Six flat motor coils are glued side by side, then cast in epoxy to form a thin fin that runs between magnets. Each broad face of the coil pack needs an insulating layer that also centres the pack in the mould.

Datum: centre of the pack, x along it, y toward the root.

- Pack: 119.9 mm along x, 42 mm along y, 7.4 mm thick.
- Mould for the fin: 124 mm long, from y = -21.5 to 15.5, 8 mm thick.
- Beyond y = 15.5 the casting thickens to a 12 mm root. From y = 16 the root has an open groove, 116 mm wide, where the coil ends are joined after casting. They leave the coils near y = 20 and must stay free.
- Windings run from a 330 V bus and reach up to 100 °C.
- The fin is moulded to size.
- 360 a year.

The mould leaves 0.3 mm on each side of the coils. Resin alone might not fill so thin a film without voids, and nothing would keep the coils off the mould. Aramid paper 0.3 mm thick fills the gap exactly, so two skins centre the pack. It insulates well above 330 V and tolerates far more than 100 °C.

The outline follows the fin, 124 mm long. It overhangs the pack by about 2 mm at each end and 0.5 mm at the tip, so resin forms a rim between the two skins.

At the other edge a tongue 116 mm wide runs 1.5 mm past the fin into the root. It covers the step where the casting changes thickness, fits the groove's width, and stops at y = 17, clear of the coil ends. The shape is flat with no holes, so it is laser cut from sheet and needs no tool.

The model, in OpenSCAD:

```openscad
// Coil skin. Aramid paper, glued on each face of the coils: it insulates them and centres them in the mould; its tongue reaches into the root
// The pack's centre lies at x = 0, y = 2 here, so each y is 2 more than from the brief's datum; z = 0 is a face of the skin

$fn = 96;

COIL_T = 7.4;
// the casting in the magnet gap
FIN_L = 124;
FIN_T = 8;
FIN_TIP_Y = -19.5;
SKIN_T = (FIN_T - COIL_T) / 2;
SKIN_TONGUE_Y = 19;
LINK_L = 116;
BAR_Y = 17.5;

// The half outline and its mirror image across the y axis, as one closed outline.
function symmetric(half) = concat(
    half,
    [for (i = [len(half) - 1 : -1 : 0]) [-half[i][0], half[i][1]]]
);

linear_extrude(height = SKIN_T)
    polygon(symmetric([
        [FIN_L / 2, FIN_TIP_Y],
        [FIN_L / 2, BAR_Y],
        [LINK_L / 2, BAR_Y],
        [LINK_L / 2, SKIN_TONGUE_Y]
    ]));
```
